This circuit board closes the rear of a six-bay drive cage and carries six drive receptacles, each 42 × 5.5 mm, centred at x = -72.2, 4.8 and 81.8 mm and at heights of 4.55 and 22.45 mm, from the middle of the centre bay and the top of the cage floor. Four M3 nuts wait at x = -45 and 32 mm, heights 8.5 and 26.5 mm; the side walls stand at x = ±115.5 mm and can be slit above 17.5 mm, the 0.8 mm floor can be slotted with 3.3 mm free beneath it, and the ceiling is at 36 mm. A drive is pushed home with 60 N, a data connector needs solid board around x = -64, height 30 mm, a power plug around x = 109, height 17 mm, and a 5 V converter left of x = -100.5, and cooling air needs at least 1,800 mm² of opening; 30,000 boards a year.

The board must resist the push of a drive and yet let the air through. I use FR4 laminate 2.4 mm thick. Midway between screws 77 mm apart, 60 N could bend the windowed section by about 1.3 mm; at 1.6 mm thick it would be over three times as much.

The lower edge therefore gets three feet, 40 mm wide, one under each column of receptacles. They stand in slots of the cage floor and hold the board against the push there. At both ends an ear on the upper half passes through the side wall. Four 3.2 mm holes take the screws.

The air windows lie above the receptacles: 9.6 mm high over the lower row and 4.7 mm over the upper. There are eleven, because the one at the data connector is left out. Together they open about 2,000 mm². The upper row is far from the feet, so its deflection needs a test.

CAD program (FreeCAD, mm):

```python
"""Backplane. Lies as seen from the front, y upward: x = 4 is the middle of the centre bay, y = 5.1 the top of the cage floor. A foot under each column of receptacles stands in the cage floor."""

import FreeCAD as App
import Part
from FreeCAD import Vector

SHEET = 0.8
BAY_W, BAY_H, CAGE_Z, MID_Z = 77, 17.1, 4.3, 22.6
WALLS = [-111.5 + BAY_W * i for i in range(4)]
BAYS = [(x + BAY_W / 2, MID_Z + row * (BAY_H + SHEET) / 2) for x in WALLS[:3] for row in (-1, 1)]
BACKPLANE_T = 2.4
EAR_X, EAR_Z, BACKPLANE_FOOT = -6.5, (MID_Z - 9, MID_Z + 9), 40  # its screws, from a divider; its feet in the cage floor
BACKPLANE_SCREWS = [(x + EAR_X, z) for x in WALLS[1:3] for z in EAR_Z]
RECEPTACLES = [(x + 4.8, z - 4) for x, z in BAYS]  # SFF-8223: the plug lies 4.8 toward its power end and 3.5 over the drive's underside
BACKPLANE_PLUGS = ((113, 22), (-60, 35))


def round_upright(shape, r):
    """The shape with its upright edges rounded."""
    return shape.makeFillet(r, [e for e in shape.Edges if abs(e.tangentAt(e.FirstParameter).z) > 0.99])


def block(x, y, z, r):
    """A block between three pairs of limits, its upright edges rounded."""
    return round_upright(Part.makeBox(x[1] - x[0], y[1] - y[0], z[1] - z[0], Vector(x[0], y[0], z[0])), r)


def board(outline, t, holes=()):
    wire = Part.makePolygon([Vector(x, y, 0) for x, y in outline + outline[:1]])
    p = round_upright(Part.Face(wire).extrude(Vector(0, 0, t)), 1)
    for points, d in holes:
        for x, y in points:
            p = p.cut(Part.makeCylinder(d / 2, t + 2, Vector(x, y, -1)))
    return p


left, right, low, high = WALLS[0], WALLS[3], CAGE_Z + SHEET + 0.4, 39.5
feet = [(x + side * BACKPLANE_FOOT / 2, z) for x, _ in RECEPTACLES[::2] for side in (-1, 1) for z in (low, low - 3)[::-side]]
windows = [((x + x0, x + x1), z) for x, _ in BAYS[::2] for x0, x1 in ((-32, -5), (0, 26)) for z in ((13.8, 23.4), (31.8, 36.5))]
p = board([(left + 1, low), *feet, (right - 1, low), (right - 1, MID_Z), (right + 2.5, MID_Z), (right + 2.5, high), (left - 3, high),
           (left - 3, MID_Z), (left + 1, MID_Z)], BACKPLANE_T, [(BACKPLANE_SCREWS, 3.2)])
for (x0, x1), (z0, z1) in windows:  # for air, but where the data plug and the 5 V converter stand
    if not (x0 < BACKPLANE_PLUGS[1][0] < x1 and z0 < BACKPLANE_PLUGS[1][1] < z1):
        p = p.cut(block((max(x0, left + 15), x1), (z0, z1), (0, BACKPLANE_T), r=1.5))

result = p
Part.show(result)
```
